Design the shaft that links motor, brake and wave generator in the two largest joints of a robot arm. z = 0 is the back of the reducer's flange, positive toward the motor.

Along it sit:
- the wave generator's hub, bore 14, from z = -21 to 0, with a 5 × 16 key;
- a lip seal for a 17 mm shaft, z = 5 to 12;
- a 6004 bearing, z = 15 to 27, inner ring 20 bore and 27 outside, to be held both ways;
- a brake with a 37 bore, which is fitted after the shaft; its friction disc lies between z = 31 and 37 and has a 30.1 mm square hole;
- an Oldham coupling disc from z = 37.75, with a slot 8 wide and 4 deep.

Torque peaks at 4.8 N m and speed at 4,500 rpm. Grease on one side, a dry brake on the other. 100 a year.

Strength is no issue: beside the keyway 11 mm of the nose remains, and 16 × 4,800 / (π × 11³) = 18 MPa. Wear is. At 4,500 rpm the seal rubs at 4 m/s, so I choose 42CrMo4, harden the 17 mm track and grind it together with the bearing journal.

Diameters rise from nose to brake, 14, 17, 20, so seal and bearing pass over the smaller end. The journal is 0.01 over 20 for a press fit. A circlip groove holds the bearing on one side and a 26 mm collar on the other. The collar stays inside the 27 mm inner ring, and its 1 mm of length keeps the square off the outer ring.

The square is milled 30 across, with corners left at 36 so that the brake's 37 bore slips over it. The end is milled to a 7.95 mm tenon, 4 high, for the coupling's slot. Brake and coupling thus need no keys on this shaft.

The part in build123d (millimetres):

```python
"""Input shaft large."""

from types import SimpleNamespace as Sizes
from build123d import *

SLIP = 0.05
M5 = 0.01  # a ground bearing journal, tolerance m5, is this much over size
LEAD = 0.5  # lead-in chamfer
LARGE = Sizes(name="large", nose=(14, 21), key=(5, 16, 3), hub=30, cam=12, hub_screw=(4, 8), seal=(17, 30, 7), seal_z=5, bearing=("6004", 20, 42, 12, 27), seat=27, circlip=(19, 1.2, 4),
              collar=26, square=(30, 36), coupling=Sizes(od=35, tenon=(8, 4), disc=10, hub=26, lock=(5, 8), grams=55), room=(89, 69), od=100, length=83, rim=6, cord=1.5,
              brake=Sizes(nm=2, watts=13, od=87, bore=37, pcd=72, screw=(4, 35), sleeve=7, flange=4, disc=6, plate=4, length=26, grams=720),
              frame=80, pilot=(70, 3), pcd=90, screw=(5, 16), flange=8, shaft=(19, 35), shaft_key=(6, 22, 2.8))


def polygon(points, plane=Plane.XY):
    with BuildSketch(plane, mode=Mode.PRIVATE) as shape:
        with BuildLine():
            Polyline(*points, close=True)
        make_face()
    return shape.sketch


def turned(profile, mode=Mode.ADD):
    """Revolves (diameter, z) points about z."""
    revolve(polygon([(d / 2, z) for d, z in profile], Plane.XZ), Axis.Z, mode=mode)


def facing(origin, x_dir, z_dir):
    return Plane(origin, x_dir=x_dir, z_dir=z_dir)


def top(z, x=0, y=0):
    return Plane.XY.shift_origin((x, y, 0)).offset(z)


def input_shaft_profile(i):
    (nose, long), track, journal, c = i.nose, i.seal[0], i.bearing[1] + M5, LEAD
    face, step = i.seat - i.bearing[3], i.seal_z + i.seal[2] + 0.3
    outer = [(nose - 2 * c, -long), (nose, c - long), (nose, 0), (track - 1.2, 0), (track, 1.5), (track, step), (journal - 0.6, step), (journal, step + 0.3), (journal, i.seat), (i.collar, i.seat), (i.collar, i.seat + 1), (i.square[1], i.seat + 1)]
    return outer, (i.circlip[0], face - i.circlip[1] - 0.3, face)


def square_end(i):
    return i.seat + i.brake.flange + i.brake.disc + 0.5


def tenon_end(i):
    return square_end(i) + i.coupling.tenon[1]


def key_place(i):
    return facing((i.nose[0] / 2 - i.key[2], 0, -i.nose[1] / 2), (0, 0, 1), (1, 0, 0))


i = LARGE

outer, (groove, z0, z1) = input_shaft_profile(i)
with BuildPart() as part:
    turned([(0, outer[0][1]), *outer, (i.square[1], tenon_end(i)), (0, tenon_end(i))])
    turned([(groove, z0), (i.collar, z0), (i.collar, z1), (groove, z1)], Mode.SUBTRACT)
    for z, wide in ((i.seat + 1, i.square[0]), (square_end(i), i.coupling.tenon[0] - SLIP)):
        with BuildSketch(top(z)):
            Circle(i.square[1])
            Rectangle(i.square[0], wide, mode=Mode.SUBTRACT)
        extrude(amount=tenon_end(i), mode=Mode.SUBTRACT)
    with BuildSketch(key_place(i)):
        SlotOverall(i.key[1], i.key[0])
    extrude(amount=i.key[0], mode=Mode.SUBTRACT)

result = part.part
```
